- Job: seal on a sheet of paper, lift it off the pile by shortening under vacuum, and spring back when vented.
- Datum: the shoulder face of the feeder's hollow stud, on the stud's axis; depths run toward the sheet.
- Stud: shoulder up to 8 mm across; neck 5.3 mm across from 0 to 2 mm; conical head from 2 to 4 mm, 6.3 mm at its square back and 4 mm at the tip; bore 3 mm.
- Sheet: contact circle 17 mm, at most 12.5 mm from the datum when relaxed.
- Load: 0.2 kg at 0.6 bar of vacuum; must hold 6 N. Peak vacuum 0.9 bar, with the stud clear of the sheet.
- Motion: shortens 3.5 mm with a light sheet; follows slopes of 8°.
- Pushed on by hand, wetted, without tools.
- Rubs on paper; must not spoil ink or varnish.
- 150,000 a year, at €0.15 each.

Shortening by 3.5 mm within 12.5 mm of height calls for one fold: a plain cone flattens too little and two folds of this size are too tall. The cup is 11 mm high.

TPU of 60 Shore A resists abrasion by paper and avoids silicone traces. It is injection moulded because it sets by cooling, which keeps press time low at this volume.

- **Hole:** 5 mm on the 5.3 mm neck, so it grips and seals. It is 1.5 mm long, leaving 0.5 mm to spring in behind the head.
- **Throat:** 7 mm, to pass the 6.3 mm head with 0.35 mm a side as the fold closes.
- **Fold:** 0.8 mm flanks bend before the 1.35 mm throat wall. The chamber is rounded to 12 mm, so that the throat can stretch off the core.
- **Lip:** a thin brim, with a flatter land in to 14.6 mm, keeps the seal near the rim.
- **Seams:** outside only, ending on the back of the brim.
- **Gate:** on the flange edge; its 2 mm stub ends level with the lip.

The model, in build123d:

```python
"""Suction cup, built about its own axis with the sealing rim on z = 0.

The brief's datum, the stud's shoulder, lies on the flange at z = HEIGHT; a depth from it is HEIGHT - z.
"""

from math import cos, radians, tan
from build123d import *

HEIGHT = 11
LIP_D = 17
RIM_H = 0.3
RIM_W = 0.3
BRIM_W = 0.4
FOOT_H = 0.7
FOOT_R = 0.5
LAND_D = 14.6
LAND_H = 0.3
CONE_END_D = 8
CONE_END_Z = 3.2
THROAT_D = 7
THROAT_Z = 4
FOLD_D = 14.8
FOLD_Z = 6.4
LOWER_FLANK = 30
UPPER_FLANK = 40
WALL = 0.8  # the fold's wall
INNER_R = 0.3  # the radii in the passage
CHAMBER_D = FOLD_D - 2 * WALL  # to the sharp corner
CHAMBER_R = 0.8  # rounds the chamber down to 12 across, so that the throat slips over the mould's core
LOWER_WAIST_D = 9.7
LOWER_WAIST_H = 0.8
UPPER_WAIST_D = 9.2
WAIST_R = 0.25
FLANGE_D = 13
FLANGE_T = 1.4
FLANGE_R = 0.2
HOLE_D = 5  # +-0.1, so that it always grips the neck
HOLE_L = 1.5
LEDGE_D = 7.4
GATE_D = 0.9
GATE_L = 2
GATE_ROOT_D = 1.2
GATE_ROOT_L = 0.6
GATE_Z = HEIGHT - FLANGE_T / 2
SEAM_W = 0.2  # the seam's section
SEAM_H = 0.1


def on_flank(d, angle, out=0):
    """The point (r, z) at diameter d on a flank of the fold, out from its inner face. The lower flank's angle is negative."""
    slope = radians(abs(angle))
    rise = (CHAMBER_D - d) / 2 * tan(slope) + out / cos(slope)
    return d / 2, FOLD_Z + (rise if angle > 0 else -rise)


LOWER_WAIST = on_flank(LOWER_WAIST_D, -LOWER_FLANK, WALL)
UPPER_WAIST = on_flank(UPPER_WAIST_D, UPPER_FLANK, WALL)


def outer_profile():
    """Half the cup's outline, from the axis out: brim, lip, waist, fold, waist and flange."""
    foot = (LIP_D / 2 - BRIM_W, FOOT_H)
    lip_root = (LOWER_WAIST_D / 2, LOWER_WAIST[1] - LOWER_WAIST_H)
    under_flange = (UPPER_WAIST_D / 2, HEIGHT - FLANGE_T)
    flange_edge = (FLANGE_D / 2, HEIGHT - FLANGE_T)
    with BuildSketch() as profile:
        with BuildLine():
            crest = CenterArc((CHAMBER_D / 2, FOLD_Z), WALL, LOWER_FLANK - 90, 180 - LOWER_FLANK - UPPER_FLANK)
            Polyline((0, 0), (LIP_D / 2, 0), (LIP_D / 2, RIM_H), (LIP_D / 2 - BRIM_W, RIM_H), foot, lip_root, LOWER_WAIST, crest @ 0)
            Polyline(crest @ 1, UPPER_WAIST, under_flange, flange_edge, (FLANGE_D / 2, HEIGHT), (0, HEIGHT), (0, 0))
        make_face()
        for corner in (lip_root, LOWER_WAIST, UPPER_WAIST, under_flange):
            fillet(profile.vertices().sort_by_distance(corner)[0], WAIST_R)
        fillet(profile.vertices().sort_by_distance(foot)[0], FOOT_R)
        fillet(profile.vertices().sort_by_distance(flange_edge)[0], FLANGE_R)
    return profile.sketch


def passage_profile():
    """Half the air passage, from the axis out: land, cone, throat, chamber, ledge and mounting hole."""
    mouth = [(0, 0), (LIP_D / 2 - RIM_W, 0), (LAND_D / 2, LAND_H)]
    throat = [(CONE_END_D / 2, CONE_END_Z), (THROAT_D / 2, THROAT_Z), on_flank(THROAT_D, -LOWER_FLANK)]
    chamber = (CHAMBER_D / 2, FOLD_Z)
    ledge = [on_flank(LEDGE_D, UPPER_FLANK), (LEDGE_D / 2, HEIGHT - HOLE_L)]
    hole = [(HOLE_D / 2, HEIGHT - HOLE_L), (HOLE_D / 2, HEIGHT), (0, HEIGHT)]
    with BuildSketch() as profile:
        with BuildLine():
            Polyline(*mouth, *throat, chamber, *ledge, *hole, close=True)
        make_face()
        for corner in throat + ledge:
            fillet(profile.vertices().sort_by_distance(corner)[0], INNER_R)
        fillet(profile.vertices().sort_by_distance(chamber)[0], CHAMBER_R)
    return profile.sketch


outside, passage = outer_profile(), passage_profile()
with BuildPart() as cup:
    # Body
    with BuildSketch(Plane.XZ):
        add(outside)
    revolve(axis=Axis.Z)
    # Seams: outside only, and they end on the brim, clear of the sealing face
    with BuildSketch(Plane.XZ):
        with Locations((SEAM_H, 0)):
            add(outside)
        mirror(about=Plane.YZ)
        Rectangle(LIP_D - BRIM_W, 2 * HEIGHT, mode=Mode.INTERSECT)
    extrude(amount=SEAM_W / 2, both=True)
    # Gate stub, which flares into the flange
    with BuildSketch(Plane.XY.offset(GATE_Z)):
        edge = -FLANGE_D / 2
        Polygon((0, 0), (0, GATE_ROOT_D / 2), (edge, GATE_ROOT_D / 2), (edge - GATE_ROOT_L, GATE_D / 2),
                (edge - GATE_L, GATE_D / 2), (edge - GATE_L, 0), align=None)
    revolve(axis=Axis((0, 0, GATE_Z), (1, 0, 0)))
    # Air passage
    with BuildSketch(Plane.XZ):
        add(passage)
    revolve(axis=Axis.Z, mode=Mode.SUBTRACT)

result = cup.part
```
